The castors of a 49 kg wall printer screw into its aluminium foot beams from below, and the beam's wall is too thin to hold a thread. Design what holds the stem inside the beam. The beam is 25 mm high and has a cavity along its middle, open at the ends. Measured from the beam's mid-height, the cavity is 14.6 mm wide up to 4.6 mm away; from there its sides close in at 45 degrees to 9.4 mm wide at 7.2 mm. The castor's hole is 25 mm from the beam's end. The stem is M10 and reaches 20 mm into the beam. To level the machine it's screwed out by up to 6 mm, then locked by a nut under the beam. The beam rests on that lock nut, so your part takes the locking force and the wheel's knocks. It must not turn while the stem is screwed. Quantity: 1,800 a year.

A thread in the beam's wall would strip, so a steel block slides into the cavity from the beam's end and takes the M10.

It's 14 mm wide in a cavity of 14.6 and 24 mm long, so it can't turn with the stem. It is 9 mm thick. Locking draws it down onto the cavity's two slopes. There a square corner would dig into the aluminium, so both edges have a 0.6 mm chamfer at 45 degrees that lies flat on the slope.

In place it spans 7 to 16 mm above the beam's underside. With the stem fully in, all 9 mm of thread are engaged; screwed out by 6, the stem still fills 7.

Pieces are sawn from bright bar, chamfered, tapped and zinc plated. Free-cutting steel suits 1,800 tapped holes a year.

CAD program (build123d, mm):

```python
"""Castor nut. Slides into the foot beam's middle void and bears on its slopes. Drawn upside down: z counts downward from the beam's mid-height, and y runs along the beam"""

from build123d import *

X, Y, Z = Vector(1, 0, 0), Vector(0, 1, 0), Vector(0, 0, 1)
HOLLOW = [(4.7, 10.7), (4.7, 7.2), (7.3, 4.6)]  # a quarter of the middle void
CASTOR_STEM = 10
CASTOR_NUT_W, CASTOR_NUT_L, CASTOR_NUT_Z = 14, 24, (-3.5, 5.5)


def at(x=0, y=0, z=0, up=Z, along=None):
    """A place whose z axis is up and whose x axis is along."""
    return Location(Plane((x, y, z), x_dir=along or (Y if abs(up.X) > 0.9 else X), z_dir=up))


def brick(xs, ys, zs, mode=Mode.ADD):
    with Locations((sum(xs) / 2, sum(ys) / 2, sum(zs) / 2)):
        Box(abs(xs[1] - xs[0]), abs(ys[1] - ys[0]), abs(zs[1] - zs[0]), mode=mode)


def pegs(points, up, d, length, mode=Mode.ADD):
    with Locations(*[at(*p, up=up) for p in points]):
        Cylinder(d / 2, length, align=(Align.CENTER, Align.CENTER, Align.MIN), mode=mode)


def holes(points, up, d, depth):
    """Holes into the face that looks toward up."""
    pegs(points, -up, d, depth, Mode.SUBTRACT)


half, (low, top) = CASTOR_NUT_W / 2, CASTOR_NUT_Z
with BuildPart() as nut:
    brick((-half, half), (-CASTOR_NUT_L / 2, CASTOR_NUT_L / 2), CASTOR_NUT_Z)
    chamfer(nut.edges().filter_by(Axis.Y).group_by(Axis.Z)[-1], half + top - sum(HOLLOW[-1]))
    holes([(0, 0, top)], Z, CASTOR_STEM, top - low)

result = nut.part
```
